Two small bevel gears turn a helicopter's tail drive through a right angle at 7,470 rpm. They run in grease, and this part keeps it in and grit out. Datum: the rear face of the gear housing, on the boom's axis.

- The housing's rear face is 32 mm square. Its top face, 16 mm above the axis, has two M3 threads 5 mm ahead of the datum face, 8 mm to each side.
- Plates 32 mm apart close both sides. They taper from 16 mm above and below the axis at the datum to 10 mm at 28 mm behind it.
- The gears reach 24.6 mm behind the datum, and 8.6 mm above and below the axis.
- No load but air and vibration. Mass this far aft upsets the balance.
- It comes off for greasing. Yearly need: 2.

The side plates already close two sides, so I only need a channel: top, rear and bottom in one piece, 31.9 mm wide for the 32 mm between them. It follows the plates' taper and ends level with them at 28 mm.

I have it sintered in PA12. That takes grease, weighs little and needs no mould. But sintering can miss the width by about 0.3 mm, and a cover sintered straight to 32 mm has no play between the plates: a wide one jams, a narrow one lets grease out. So the program builds the finished cover, and the file for sintering is saved with `COVER_WIDTH` at 32.4 mm. The cover then comes out 32.1 to 32.7 mm wide, always with something to take off, and the sides are rubbed down to 31.9 mm, so that it just slides in. Walls of about 1.5 mm are enough with no load to carry; the top thickens to about 3 mm towards the housing. Inside, the rear wall stands 26.5 mm behind the housing, 1.9 mm clear of the gear teeth. The small space keeps the grease close to the teeth. The rear corners are rounded, 4 mm outside and 2.5 mm inside, so the wall stays even.

A lip 1.5 mm thick runs 9 mm forward over the housing's top, with two 3.4 mm holes. Both screws go in from above, so the cover slides off rearwards while gears and plates stay in place.

The part in CadQuery (millimetres):

```python
"""Gear cover. x runs rearwards and z up from the boom's axis; the housing's rear face, the datum, lies at x = 1004."""

import cadquery as cq

SIDES = (-1, 1)
CLEAR = {2.5: 2.9, 3: 3.4, 4: 4.5, 5: 5.5, 6: 6.6, 8: 9}  # clearance holes
SKIN = 1.5
TAIL_X = 1020
TAIL_CASE = 16
TAIL_CASE_X = (964, 1004)
TAIL_END = (TAIL_X + 12, 10)
COVER_SCREWS = [(TAIL_CASE_X[1] - 5, s * 8) for s in SIDES]
COVER_WIDTH = 31.9  # finished; 32.4 in the file for sintering, to be rubbed down

front, (back, half), lip = TAIL_CASE_X[1], TAIL_END, COVER_SCREWS[0][0] - 4
side = [
    (front, -TAIL_CASE),
    (back, -half),
    (back, half),
    (front + 1, TAIL_CASE + SKIN),
    (lip, TAIL_CASE + SKIN),
    (lip, TAIL_CASE),
    (front, TAIL_CASE),
    (front, TAIL_CASE - SKIN),
    (back - SKIN, half - 1.3),
    (back - SKIN, -(half - 1.3)),
    (front, -(TAIL_CASE - SKIN)),
]
cover = (
    cq.Workplane("XZ")
    .polyline(side)
    .close()
    .extrude(COVER_WIDTH / 2, both=True)
    .edges("|Y and >X")
    .fillet(4)
    .edges("|Y")
    .filter(lambda e: abs(e.Center().x - back + SKIN) < 0.01)
    .fillet(4 - SKIN)
)
screw_holes = (
    cq.Workplane("XY", origin=(0, 0, TAIL_CASE))
    .pushPoints(COVER_SCREWS)
    .circle(CLEAR[3] / 2)
    .extrude(SKIN)
)

result = cover.cut(screw_holes)
```
